This wall keeps an engine fire away from a drone's fuel tank. We need 24 a year. Datum: fuselage centreline and ground, x to the left, z up.

The tub is 488.5 mm wide inside, with its floor at z 310.8. Above z 705 a fairing with a 2 mm wall carries on, about 480 mm wide outside at its foot and 408 at its top, z 819. A soft seal will close the gap there. A separate plate of 3 mm aluminium behind the wall carries the engine's load into the tub's sides, between z 473 and 699.

These pass through, save the nut bodies, which stand 2 mm out of the plate and need room:
- M8 mount screws at x ±125, z 503 and 669, and an M8 stud at x 0, z 503
- M12 glands at z 440, x 205, 165, 128, 92 and −165, and an M12 fuel union at x −205
- M4 valve screws at x −140, z 566 and 606
- 8.7 mm nut bodies at x 200, z 535 and 645, and x −205, z 487, 585, 600 and 684
- 3.2 mm rivets, 13 mm aft of the wall's front face: into the tub's sides at z 360, 495, 525, 590, 655 and 680, and into its floor at x ±110

Aluminium would melt in a petrol fire, so the wall is stainless steel 304. The plate behind takes the engine's load, which leaves the wall heat and a small valve to take. Sheet of 0.38 mm is enough for that and keeps it to about 0.8 kg.

It is laser-cut with all its holes in one go, then five dimples are pressed with punch and die, and it is folded last. Flanges 22 mm deep point aft along both sides and the floor. The side rivets between z 495 and 680 also pass through the engine plate's flanges, so one row holds both. The lower corners are notched by 5 mm, which lets the folds meet without tearing. Sealant closes them.

Above the tub the web follows the fairing, 2 mm inside its wall, so the seal bridges a narrow, even gap. The M12 holes are 12.2 mm, close on the glands. The nut bodies are fixed in the plate, stand 2 mm out of it and only need room. They get dimples, pressed 3 mm deep toward the tank. Only the plate would cover plain 10 mm holes, and it is aluminium on the fire's side: once it melts, all six would open toward the tank. The dimples stay shut. They are 10 mm across at the floor and 18 mm at the mouth; the nuts at z 585 and 600 are too close for two, and share a long one. The sloping sides stretch by a quarter, which this steel takes cold, and thin to 0.3 mm.

CAD program (FreeCAD, mm):

```python
"""Firewall. It reaches up into the cowl fairing; its seams are closed with fire sealant. Its own x points to the right, as its flanges point aft."""

import math
import FreeCAD as App
import Part
from FreeCAD import Vector

TUB_T = 0.76
WALL = 2
CLEAR = {3: 3.4, 4: 4.5, 5: 5.5, 6: 6.6, 8: 9, 10: 11, 12: 13}
RIVET_HOLE = 3.3
PANEL_HOLE = 12.2
NUT_DIMPLE = (10, 18, 3)  # across at its floor and at its mouth, and depth
WING_Z = 705
HALF, BELLY = 245, 310
FLOOR, SIDE = BELLY + TUB_T, HALF - TUB_T  # inside the tub
TUB_REAR, FIREWALL_Y, FIREWALL_T = 740, 690, 0.38
FIRE_SEAL_T = 6
FRAME_FLANGE = 22
FRAME_RIVET = 13
FRAME_RIVETS, FLOOR_RIVETS = (360, 480, 600), (-110, 110)
GLANDS, GLAND_Z, FUEL_UNION = {"generator": 205, "ignition": 165, "stop": 128, "throttle": 92, "pump": -165}, 440, -205  # the brief's x, to the left; mirrored below for the firewall's own x
COWL_REAR = 1052
COWL_TOP = [(TUB_REAR, 821), (865, 830, 450), (975, 790, 25), (COWL_REAR, 662, 40)]
COWL_PLAN = [(TUB_REAR, HALF, 194), (962, 216, 186), (COWL_REAR + 1, 194, 166)]  # y, half width below and at the top
COWL_SHOULDER = 690
FAIRING_FRONT = (606, 815)
THRUST_Z = 640
MOUNTS = [(x, z) for x in (-125, 125) for z in (-137, 29)]
CATCH = (0, -137)
PLATE_RIVETS = (495, 525, 590, 655, 680)
UNITS = {  # what it is screwed to, where, its size, and the pitch of its screws
    "Battery": ("battery tray", (0, -57), (300, 104, 130), (260, 70)),
    "Attitude unit": ("avionics tray", (-55, 48), (56, 66, 40), (0, 46)),
    "Air data unit": ("avionics tray", (-55, -42), (56, 60, 28), (0, 40)),
    "Command receiver": ("avionics tray", (-130, 48), (76, 84, 46), (0, 60)),
    "Video transmitter": ("avionics tray", (-130, -46), (76, 84, 60), (0, 60)),
    "Turret drive": ("bridge", (90, 0), (80, 110, 28), (0, 84)),
    "Regulator": ("battery tray", (0, 55), (80, 110, 40), (0, 84)),
    "Ignition unit": ("engine plate", (200, 590), (56, 96, 30), (0, 110)),
    "Fuel valve": ("firewall", (-140, 586), (36, 60, 40), (0, 40)),
    "Fuel filter": ("engine plate", (-205, 642), (40, 70, 40), (0, 84)),
    "Fuel pump": ("engine plate", (-205, 536), (44, 84, 44), (0, 98)),
}
X, Y, Z = Vector(1, 0, 0), Vector(0, 1, 0), Vector(0, 0, 1)
XY = App.Rotation()
XZ = App.Rotation(X, 90)  # normal -y
YZ = App.Rotation(Vector(1, 1, 1), 120)  # normal +x


def height(line, x):
    """The height of a line of corners at x."""
    a, b = next((a, b) for a, b in zip(line, line[1:]) if a[0] <= x <= b[0])
    return a[1] + (b[1] - a[1]) * (x - a[0]) / (b[0] - a[0])


def corners_of(width, length):
    return sorted({(x * width / 2, y * length / 2) for x in (-1, 1) for y in (-1, 1)})


def inset(corners, depth, closed=True):
    """A clockwise line of corners, moved in by depth; the radii follow."""
    points, out = [Vector(*c[:2]) for c in corners], []
    for k, (corner, p) in enumerate(zip(corners, points)):
        before, after = (p - points[k - 1]).normalize(), (points[(k + 1) % len(points)] - p).normalize()
        if not closed:
            before, after = (after if k == 0 else before), (before if k == len(points) - 1 else after)
        q = p + (before + after).cross(Z) * (depth / (1 + before.dot(after)))
        radius = corner[2] + math.copysign(1, before.cross(after).z) * depth if len(corner) > 2 else 0
        out.append((q.x, q.y, radius) if radius > 0.2 else (q.x, q.y))
    return out


def outline(corners):
    """The wire along corners (x, y) or (x, y, radius)."""
    points, turns = [Vector(*c[:2]) for c in corners], []
    for k, (corner, p) in enumerate(zip(corners, points)):
        radius = corner[2] if len(corner) > 2 else 0
        if not radius:
            turns.append([p])
            continue
        a, b = (points[k - 1] - p).normalize(), (points[(k + 1) % len(points)] - p).normalize()
        half = a.getAngle(b) / 2
        reach = radius / math.tan(half)
        turns.append([p + a * reach, p + (a + b).normalize() * (radius / math.sin(half) - radius), p + b * reach])
    edges = []
    for turn, following in zip(turns, turns[1:] + turns[:1]):
        if len(turn) == 3:
            edges.append(Part.Arc(*turn).toShape())
        if (turn[-1] - following[0]).Length > 1e-6:
            edges.append(Part.LineSegment(turn[-1], following[0]).toShape())
    return Part.Wire(edges)


def strip(corners, thickness):
    """The section of a bent sheet whose outside follows the corners."""
    return outline([*corners, *inset(corners, thickness, closed=False)[::-1]])


def window(x0, x1, y0, y1, radius=0):
    return outline([(x0, y0, radius), (x0, y1, radius), (x1, y1, radius), (x1, y0, radius)])


def both_sides(half):
    """A line of corners and its mirror image about x = 0."""
    return [*half, *((-c[0], *c[1:]) for c in half[::-1])]


def slab(wire, z0, z1, plane=XY):
    solid = Part.Face(wire).extrude(Vector(0, 0, z1 - z0)).translated(Vector(0, 0, z0))
    return solid.transformed(App.Placement(Vector(), plane).toMatrix())


def bulkhead(top, thickness, notch, rivets=FRAME_RIVETS):
    """A web in (x, height) on z = 0, with riveting flanges toward +z at both sides and the floor."""
    radius = max(1, thickness) + thickness
    sides = [(SIDE, FRAME_FLANGE), (SIDE, 0, radius), (-SIDE, 0, radius), (-SIDE, FRAME_FLANGE)]
    floor = [(FLOOR + notch + 1, 0), (FLOOR, 0, radius), (FLOOR, FRAME_FLANGE)]
    web = slab(strip(sides, thickness), -top, -FLOOR - notch, XZ)
    web = web.fuse(slab(strip(floor, thickness), notch - SIDE, SIDE - notch, YZ)).removeSplitter()
    holes = [Part.makeCylinder(RIVET_HOLE / 2, 2 * SIDE + 2, Vector(-SIDE - 1, z, FRAME_RIVET), X) for z in rivets]
    holes += [Part.makeCylinder(RIVET_HOLE / 2, 3, Vector(x, FLOOR - 1, FRAME_RIVET), Y) for x in FLOOR_RIVETS]
    return web.cut(holes)


def unit_screws(base):
    return [(x + a, y + b) for on, (x, y), _, pitch in UNITS.values() if on == base for a, b in corners_of(*pitch)]


def nut_rows():
    """The engine plate's nuts as (x, lowest, highest); those too close for two dimples share one."""
    rows = []
    for x, z in sorted(unit_screws("engine plate")):
        if rows and rows[-1][0] == x and z - rows[-1][2] < NUT_DIMPLE[1]:
            rows[-1] = (x, rows[-1][1], z)
        else:
            rows.append((x, z, z))
    return rows


def dimple(x, low, high, mouth_at):
    """One face of a dimple, as a solid that narrows toward the tank from its mouth."""
    floor, mouth, deep = NUT_DIMPLE
    sections = []
    for r, down in ((mouth / 2, 0), (floor / 2, deep)):
        sections.append(window(x - r, x + r, low - r, high + r, r).translated(Vector(0, 0, mouth_at - down)))
    return Part.makeLoft(sections, True, True)


def fairing_section():
    _, lower, upper = COWL_PLAN[0]
    return both_sides([(upper, 850), (lower, COWL_SHOULDER, 200), (lower, BELLY)])


def hump(depth, low, thickness):
    """The web within the cowl fairing's section at the firewall, so much further in, from low up."""
    fairing_top = [FAIRING_FRONT, (TUB_REAR + 20, COWL_TOP[0][1] + 1)]
    top = height(fairing_top, FIREWALL_Y - FIRE_SEAL_T / 2) - depth
    section = slab(outline(inset(fairing_section(), depth)), 0, thickness)
    return section.common(Part.makeBox(2 * HALF, top - low, thickness, Vector(-HALF, low, 0)))


def seen(points, rise=0):
    return [(-x, z + rise) for x, z in points]


wall = bulkhead(WING_Z - 1, FIREWALL_T, 5, (*FRAME_RIVETS[:1], *PLATE_RIVETS))
wall = wall.fuse(hump(WALL + 2, WING_Z - 2, FIREWALL_T)).removeSplitter()

holes = []
for points, diameter in (
    (seen([*MOUNTS, CATCH], THRUST_Z), CLEAR[8]),
    (seen((x, GLAND_Z) for x in (*GLANDS.values(), FUEL_UNION)), PANEL_HOLE),
    (seen(unit_screws("firewall")), CLEAR[4]),
):
    holes += [Part.makeCylinder(diameter / 2, FIREWALL_T + 2, Vector(x, y, -1)) for x, y in points]
wall = wall.cut(holes)

for x, low, high in nut_rows():  # room for the clinch nuts in the plate, with no hole for the fire
    wall = wall.fuse(dimple(-x, low, high, 0))
    wall = wall.cut(dimple(-x, low, high, FIREWALL_T))

result = wall.removeSplitter()
Part.show(result)
```
